Job: the moving stop of a robot's first axis, and its mechanical fuse. A slow overrun must be cushioned. In a crash at full speed this part should bend, at 20 to 30 kN, without breaking off, and then be replaced.

Measure from the centre of a 12 mm dowel on the turret's upright mounting face, which is 62 mm wide. The dowel stands 8 mm out. M10 threads lie 21 mm to each side, level with it.

Two bought buffers, 28 mm across and 14 mm high with M6 studs 8 mm long, face opposite ways on one line, 43 mm out from the face. Their outer ends may reach 24 mm from the centre plane. The fixed block they meet spans 27 to 55 mm out, and its top is 7 mm above the dowel. The base's roof is 45 mm below the dowel, and its pad round the block 43 mm. Coolant; 300 a year.

Bending without breaking calls for a soft, tough steel, so I mill it from S235. It is a T: a foot 60 mm wide and 14 mm thick, with a tongue 18 mm thick and 30 mm high.

The buffers sit 43 - 14 = 29 mm from the foot. A 4 mm radius at each side of the root keeps the tongue from tearing there, and puts the bend at the radius's end, 25 mm from the buffers. S235 this thick yields at 225 MPa or more, so the tongue bends fully at 225 x 30 x 18² / 4 / 25 = 21.9 kN or more. The standard sets no upper limit to that yield, and at 350 MPa it would take 34 kN, too much for this fuse. So I order the steel with a certificate that shows a yield of 300 MPa at most, which gives 29.2 kN, and a tensile strength of 430 MPa at most.

The range asked for then holds where the bend starts, but not to its end: the steel hardens as it folds, and can lift the force toward 430 x 30 x 18² / 4 / 25 = 41.8 kN. The foot tips about its edge, 30 + 21 = 51 mm from the far screw, which then pulls 41.8 x 43 / 51 = 35 kN. An M10 screw of class 12.9 bears 56 kN. I ask the fixed block's designer that the block and its screws hold those 42 kN too, level with the dowel.

The 18 mm also suits the buffers: two 8 mm studs share one M6 thread right through, and their ends stand 9 + 14 = 23 mm from the centre plane. The dowel enters a 10 mm deep hole, level with the blow, and takes the side force, which leaves the tipping to the two M10 screws. At 41.8 kN its 113 mm² carry 370 MPa in shear, more than a soft dowel is sure to bear, so I ask the turret's designer for a hardened one (ISO 8734), which bears over 700 MPa.

The model's heading names all three demands: the steel's certified limits, the hardened dowel, and the 42 kN that the fixed block and its screws must hold.

The part in CadQuery (millimetres):

```python
"""Stop dog. The buffers take a slow overrun. At full speed the soft tongue starts to bend at 20 to 30 kN, before any screw or casting gives; it is then renewed.
Steel: S235, certified to yield at 300 MPa at most, with a tensile strength of 430 MPa at most. As it folds it can still push with 42 kN:
the fixed block and its screws must hold that, and the turret's dowel must be a hardened one, ISO 8734.
x runs outward from the robot's first axis and z up from the floor: the dowel's centre on the mounting face is at (222, 0, 213)."""

import cadquery as cq

CLEAR = {3: 3.4, 4: 4.5, 5: 5.5, 6: 6.6, 8: 9, 10: 11, 12: 13.5, 14: 15.5, 16: 18, 20: 22}
NOSE_X, NOSE_W, BLOW_Z = 222, 60, 213
NOSE_SCREWS, NOSE_DOWEL = [(-21, BLOW_Z), (21, BLOW_Z)], (0, BLOW_Z)  # level with the blow
DOG_T, DOG_BUFFER = 18, (265, BLOW_Z)

DOG_FOOT, DOG_X1, DOG_Z0, DOG_Z1, DOG_ROOT = 14, 282, 198, 228, 4

root = NOSE_X + DOG_FOOT
half = [(NOSE_X, NOSE_W / 2), (root, NOSE_W / 2), (root, DOG_T / 2), (DOG_X1, DOG_T / 2)]

dog = (
    cq.Workplane("XY", origin=(0, 0, DOG_Z0))
    .polyline(half + [(x, -y) for x, y in half[::-1]])
    .close()
    .extrude(DOG_Z1 - DOG_Z0)
    .edges("|Z")
    .edges(cq.selectors.BoxSelector((root - 1, -DOG_T, DOG_Z0), (root + 1, DOG_T, DOG_Z1)))
    .fillet(DOG_ROOT)
)
dog = (
    dog.copyWorkplane(cq.Workplane("YZ", origin=(root, 0, 0)))
    .pushPoints(NOSE_SCREWS)
    .hole(CLEAR[10], DOG_FOOT + 1)
)
dog = (
    dog.copyWorkplane(cq.Workplane("YZ", origin=(NOSE_X, 0, 0)))
    .pushPoints([NOSE_DOWEL])
    .circle(12 / 2)
    .cutBlind(10)
)
dog = (
    dog.copyWorkplane(cq.Workplane("XZ", origin=(0, -DOG_T / 2, 0)))
    .pushPoints([DOG_BUFFER])
    .hole(6, DOG_T + 1)
)

result = dog
```
